Swinging this chamber, which holds the right eye's prisms and tube, sets a microscope's eye spacing. Origin: pivot axis on the head's face; x right, y up the slope, z outward.

- Pivot: brass, 15.47 mm journal, 25 mm land at z 0.5. A 19.5 mm wide spring stack presses at z 9.5 with 185 N.
- Swing: 39.5° inward, 1° outward, stopped by a 3 mm pin at (0, 16), 2 mm high.
- Prism seat: z 28.3; M2.5 screws at (14.7, 26.5), (23.6, 6.9), (-4.1, 14.6). It stays within 24 mm of (3.5, 9.7) and 10 mm of the axis toward 170°.
- Cover: z 48; M2.5 screws at (-11, 6.5), (12.5, -13.5), (26, 18.5).
- Inward limit at any swing: 19.5 mm from the axis at z 0.5, 25 mm at z 48.
- Carries a 300 g camera.
- Keeps out dust and light.
- 10,000 a year, indoors.

A deep cup with bosses at three levels suits die casting, and 10,000 a year justify the die. Aluminium keeps the swinging weight low. Two set-ups then machine it. The first cuts the pivot bore and the underside around it, which the spring presses onto the pivot's land. The second locates on these and cuts rim, spring seat and the prism seat's three posts, which keeps tube and prisms square to the pivot.

The cup is round, with 2.2 mm walls, and widens from 25.9 mm radius at the floor to 27.7 mm at the rim, so the core draws out. One side is flattened, 12.6 to 14.3 mm from the pivot. A full circle would reach about 29 mm inward at the closest setting, far over the limit.

The 15.5 mm bore runs through a boss 9 mm long, which a web ties to the wall. The screw posts also merge into the walls and have threads 6 mm deep.

The stop pin runs in a curved slot, 3.5 mm wide and 1.8 mm deep, in the underside. It leaves 1 mm of floor, so neither dust nor light gets in there.

CAD program (CadQuery, mm):

```python
"""Right prism housing."""

from math import atan2, cos, pi, radians, sin, sqrt
import cadquery as cq

DRAFT = 1
PITCH = {1.6: 0.35, 2: 0.4, 2.5: 0.45, 3: 0.5, 4: 0.7}
PIVOT_D = 15.5
BOSS_Z = 9.5
NUT_D = 19.5
SWING, PIN_R, PIN_D = (-1, 39.5), 16, 3
HOUSING = [(0.5, (4, 9.8), 25.9, 12.6, 14, 13, 19.5), (48, (3.2, 9.6), 27.7, 14.3, 8, 14, 19.5)]
HOUSING_WALL = 2.2
HOUSING_FLOOR = 3
LAND_Z, COVER_Z = HOUSING[0][0], HOUSING[1][0]
HOUSING_LEVELS = [COVER_Z * k / 5 for k in range(1, 6)]
COVER_SCREWS = [(-11, 6.5), (12.5, -13.5), (26, 18.5)]
PORRO_TURN = 24.5
SEAT_Z = 29.5
SEAT_RIM = 1.2
SEAT_SCREWS = [(24.3, 18), (24.3, -3.5), (2.3, 15)]  # along the Porro prisms


def polar(centre, r, angle):
    return centre[0] + r * cos(angle), centre[1] + r * sin(angle)


def tapped(m, depth):
    """A tapped hole down from the origin; it stands at its major diameter."""
    d = m - PITCH[m]
    drilled = depth + 1.6 * PITCH[m]
    return (
        cq.Workplane("XZ")
        .polyline([(0, 0), (m / 2, 0), (m / 2, -depth), (d / 2, -depth), (d / 2, -drilled), (0, -drilled - 0.3 * d)])
        .close()
        .revolve(360, (0, 0, 0), (0, 1, 0))
    )


def through(z, d, depth):
    return cq.Workplane("XY", origin=(0, 0, z)).circle(d / 2).extrude(-depth)


def above(points, z):
    return [(x, y, z) for x, y in points]


def outward(point, z, toward):
    """Plane at a screw boss, with x towards the wall that lies away from toward."""
    x, y = point
    return cq.Workplane(cq.Plane((x, y, z), (x - toward[0], y - toward[1], 0), (0, 0, 1)))


def housing_section(z, inset=0):
    (z0, c0, *low), (z1, c1, *high) = HOUSING
    t = (z - z0) / (z1 - z0)
    cx, cy, radius, flat, slant, *corners = [a + (b - a) * t for a, b in zip((*c0, *low), (*c1, *high))]
    # x is square to the flat
    plane = cq.Plane((0, 0, z), (cos(radians(slant)), -sin(radians(slant)), 0), (0, 0, 1))
    local = plane.toLocalCoords(cq.Vector(cx, cy, z))
    centre = (local.x, local.y)

    # centres of the corner fillets, and where they run into the round
    dx = [corner - flat - centre[0] for corner in corners]
    dy = [end * sqrt((radius - corner) ** 2 - x**2) for end, corner, x in zip((-1, 1), corners, dx)]
    first, last = [(centre[0] + x, centre[1] + y) for x, y in zip(dx, dy)]
    start, stop = [atan2(y, x) for x, y in zip(dx, dy)]
    r_first, r_last = [corner - inset for corner in corners]
    r = radius - inset
    return (
        cq.Workplane(plane)
        .moveTo(*polar(first, r_first, -pi))
        .threePointArc(polar(first, r_first, (start - pi) / 2), polar(first, r_first, start))
        .threePointArc(polar(centre, r, (start + stop) / 2), polar(centre, r, stop))
        .threePointArc(polar(last, r_last, (stop + pi) / 2), polar(last, r_last, pi))
        .close()
        .val()
    )


def loft(sections):
    return cq.Workplane(obj=cq.Solid.makeLoft(sections))


def seat_screws():
    c, s = cos(radians(PORRO_TURN)), sin(radians(PORRO_TURN))
    return [(x * c - y * s, x * s + y * c) for x, y in SEAT_SCREWS]


centre = HOUSING[1][1]

room = loft([housing_section(z, HOUSING_WALL) for z in (HOUSING_FLOOR + 0.3, *HOUSING_LEVELS)])
# drafted screw bosses, each tied to the wall
post_d, reach = 5, 6
for points, z in ((COVER_SCREWS, COVER_Z), (seat_screws(), SEAT_Z - SEAT_RIM)):
    for point in points:
        post = outward(point, z, centre).center(reach / 2, 0).slot2D(reach + post_d, post_d).extrude(-z, taper=-0.6)
        room = room.cut(post)
# pivot boss and its web
pivot = outward((0, 0), BOSS_Z + 0.3, (4, -1))
boss = pivot.circle(NUT_D / 2).extrude(-BOSS_Z, taper=-DRAFT)
web = pivot.center(14 / 2, 0).rect(14, 15).extrude(-BOSS_Z, taper=-DRAFT)
room = room.cut(boss).cut(web)

housing = loft([housing_section(z) for z in (LAND_Z, *HOUSING_LEVELS)]).cut(room)

# stop slot
a0, a1 = radians(91 - SWING[1]), radians(89 - SWING[0])
slot_in, slot_out = PIN_R - (PIN_D + 0.5) / 2, PIN_R + (PIN_D + 0.5) / 2
stop_slot = (
    cq.Workplane("XY", origin=(0, 0, LAND_Z))
    .moveTo(*polar((0, 0), slot_out, a0))
    .threePointArc(polar((0, 0), slot_out, (a0 + a1) / 2), polar((0, 0), slot_out, a1))
    .threePointArc(
        (PIN_R * cos(a1) - (PIN_D + 0.5) / 2 * sin(a1), PIN_R * sin(a1) + (PIN_D + 0.5) / 2 * cos(a1)),
        polar((0, 0), slot_in, a1),
    )
    .threePointArc(polar((0, 0), slot_in, (a0 + a1) / 2), polar((0, 0), slot_in, a0))
    .threePointArc(
        (PIN_R * cos(a0) + (PIN_D + 0.5) / 2 * sin(a0), PIN_R * sin(a0) - (PIN_D + 0.5) / 2 * cos(a0)),
        polar((0, 0), slot_out, a0),
    )
    .close()
    .extrude(1.8)
)
housing = housing.cut(stop_slot)

housing = housing.cut(through(BOSS_Z + 1, NUT_D + 0.25, 1))
housing = housing.cut(through(BOSS_Z, PIVOT_D, BOSS_Z))
screw_hole = tapped(2.5, 6)
for place in above(COVER_SCREWS, COVER_Z) + above(seat_screws(), SEAT_Z - SEAT_RIM):
    housing = housing.cut(screw_hole.translate(place))

result = housing
```
